In a drone's outrunner motor, this part links the turning magnet ring to the shaft and the propeller. Datum: the centre of its top face; depths are downward.

- Propeller hub: bears on the top face, with four M4 screws at x = ±9, y = ±19 mm.
- Shaft: 12.03 mm press seat; its 18 mm head bears on the top face.
- Bearing: 14 mm down. This part presses on its inner ring, 17.1 mm across, and must not touch the rest.
- Magnet ring: 104 mm outside, 100 mm bore, top edge 7.5 mm down, to be centred and bonded.
- Fixed windings: up to 9.5 mm below the datum, between radii of 33 and 46 mm.
- It must draw cooling air through the windings.
- 10 N·m peak, 220 N of lift from the propeller, 4,000 rpm, spray mist.
- 2,000 a year.

Shaft bore and ring seat must run true to each other at 4,000 rpm, so the cover is turned from 6061 bar and then milled.

The plate is 6 mm thick. That gives the M4 holes 6 mm of thread and leaves 3.5 mm above the windings. Peak torque loads each screw with only 10 / (4 x 0.021) = 119 N.

A 24 mm boss carries the 12 mm bore down to the bearing. Its last millimetre narrows to 16.5 mm, so it touches the inner ring alone. At the rim, a spigot 3 mm long and 99.94 mm across centres the magnet ring.

Twelve slots, 14 mm wide, are milled from below and open through the rim. The ribs between them throw air outward and draw more through the windings. A skin up to 3 mm thick stays closed above the slots, so spray falling on top doesn't run straight in. Anodising protects it from the mist.

CAD program (CadQuery, mm):

```python
"""Rotor cover. The ribs between its vents fan air through the stator.

The origin is on the shaft's axis, 88 mm below the centre of the top face; z points up.
"""

import cadquery as cq

BOTH = (-1, 1)
LEAD_IN = 0.5

MOTOR_D = 104
TOWER_TOP = 74
BEARING_BORE = 12
RING_BORE, RING_FROM, RING_TO = 100, 52.5, 80.5
COVER_UNDER, MOTOR_TOP, COVER_SPIGOT_L, COVER_BORE = 82, 88, 3, 95
VENTS, VENT_W, VENT_FROM, VENT_TOP = 12, 14, 38, 85
BOSS_D, BOSS_NOSE_D, BOSS_NOSE_H = 24, 16.5, 1  # the cover's hub
COVER_OUTSIDE = [
    (RING_BORE / 2 - 0.53, RING_TO - COVER_SPIGOT_L),
    (RING_BORE / 2 - 0.03, RING_TO - COVER_SPIGOT_L + LEAD_IN),
    (RING_BORE / 2 - 0.03, RING_TO),
    (MOTOR_D / 2, RING_TO),
    (MOTOR_D / 2, MOTOR_TOP - 1.8),
    (MOTOR_D / 2 - 8, MOTOR_TOP),
]
COVER_BOSS = [
    (BOSS_NOSE_D / 2, TOWER_TOP),
    (BOSS_NOSE_D / 2, TOWER_TOP + BOSS_NOSE_H),
    (BOSS_D / 2, TOWER_TOP + BOSS_NOSE_H),
]
COVER_INSIDE = [
    (COVER_BORE / 2, RING_TO - COVER_SPIGOT_L),
    (COVER_BORE / 2, COVER_UNDER),
    (BOSS_D / 2, COVER_UNDER),
    *reversed(COVER_BOSS),
    (BEARING_BORE / 2, TOWER_TOP),
    (BEARING_BORE / 2, MOTOR_TOP - LEAD_IN),
    (BEARING_BORE / 2 + LEAD_IN, MOTOR_TOP),
]
HUB_SCREWS = [(x * 9, y * 19) for x in BOTH for y in BOTH]

cover = (
    cq.Workplane("XZ")
    .polyline([*COVER_OUTSIDE, *reversed(COVER_INSIDE)])
    .close()
    .revolve(360, (0, 0, 0), (0, 1, 0))
)

vents = (
    cq.Workplane("XY", origin=(0, 0, VENT_TOP))
    .polarArray(VENT_FROM + 10, 0, 360, VENTS)
    .slot2D(20 + VENT_W, VENT_W)
    .extrude(RING_FROM - VENT_TOP)
)

result = (
    cover.cut(vents)
    .copyWorkplane(cq.Workplane("XY", origin=(0, 0, MOTOR_TOP)))
    .pushPoints(HUB_SCREWS)
    .hole(4)
)
```
